- Upright axle for the guard roller at a squeegee's tip. The roller rolls the squeegee along walls and door frames.
- Datum: top face of the squeegee's stainless top plate, 4 mm thick, with an 8.3 mm hole for this part. The joint is permanent. Under the plate, the squeegee's 5 mm front wall is welded on edge across just over half of the hole, and the rubber blade lies against the plate over most of the rest.
- Roller: plastic, 100 mm across, 28 mm high, with a plain 12.2 mm bore. It must turn freely, and clear the plate.
- A washer, 24 x 2 mm with an 8.4 mm bore, and an M8 lock nut 9.2 mm high hold the roller on. The nut must tighten without clamping it.
- If the roller catches a frame, the machine's peak thrust of about 1,140 N pushes on it at mid-height.
- Always wet; detergent and grit.
- 600 a year.

Every surface is round about one axis, so the post is turned from bar. Stainless 304 stands the water and welds to the stainless plate.

An 8.1 mm spigot centres it in the hole. At 3.5 mm long, it ends 0.5 mm short of the plate's underside and leaves room for the weld. The post must be welded in before the squeegee's front wall, which would hide half of the joint, and the weld ground flush so that wall and blade seat. An 18 mm collar, 2 mm high, spreads the load and keeps the roller off the plate.

The journal is 11.9 mm, 0.3 mm under the bore. Its shoulder is 30.5 mm above the plate. The washer seats there, so the 28 mm roller keeps 0.5 mm of end play however tight the nut is.

The thrust acts 14 mm above the collar, where the journal sees 16 N m, or about 97 MPa; the steel yields at about 205 MPa. At the plate, 16 mm below the thrust, the moment is 18 N m; tipping over the collar's edge, 9 mm from its axis, the post pulls on its weld with about 2 kN. With a square end on the spigot, the weld ground flush would be only 0.5 mm deep and see about 160 MPa in shear, where the steel yields at about 120 MPa. The spigot's end therefore has a 1.5 mm chamfer: the weld is 2 mm deep and sees about 40 MPa. The weld under the plate is to be load-tested. Above the shoulder, an undercut lets the M8 thread finish cleanly. This end is 13.5 mm long: washer and nut take 11.2 mm, and the last 2.3 mm brings full thread right through the nut. At 28.5 mm, about 17 mm of bare thread would stand above the nut, where it would gather grit and could catch a lace or a cable.

CAD program (CadQuery, mm):

```python
"""Roller post."""

import math
import cadquery as cq


def tan(a): return math.tan(math.radians(a))


POST_D, POST_LONG, POST_THREAD, POST_COLLAR, POST_SPIGOT, POST_CENTRE = 11.9, 30.5, 13.5, (18, 2), (8.1, 3.5, 1.5), 2.4  # the spigot: across, deep, chamfer for the weld

(spigot_d, deep, chamfered), (collar_d, high) = POST_SPIGOT, POST_COLLAR
post = (
    cq.Workplane("XZ")
    .polyline([
        (0, -deep), (spigot_d / 2 - chamfered, -deep), (spigot_d / 2, chamfered - deep), (spigot_d / 2, 0),
        (collar_d / 2, 0), (collar_d / 2, high), (POST_D / 2, high), (POST_D / 2, POST_LONG),
        (3.1, POST_LONG), (3.1, POST_LONG + 2), (4, POST_LONG + 2),
        (4, POST_LONG + POST_THREAD - 1), (3, POST_LONG + POST_THREAD),
        (POST_CENTRE * tan(30), POST_LONG + POST_THREAD), (0, POST_LONG + POST_THREAD - POST_CENTRE),
    ])
    .close()
    .revolve(360, (0, 0), (0, 1))
)

result = post
```
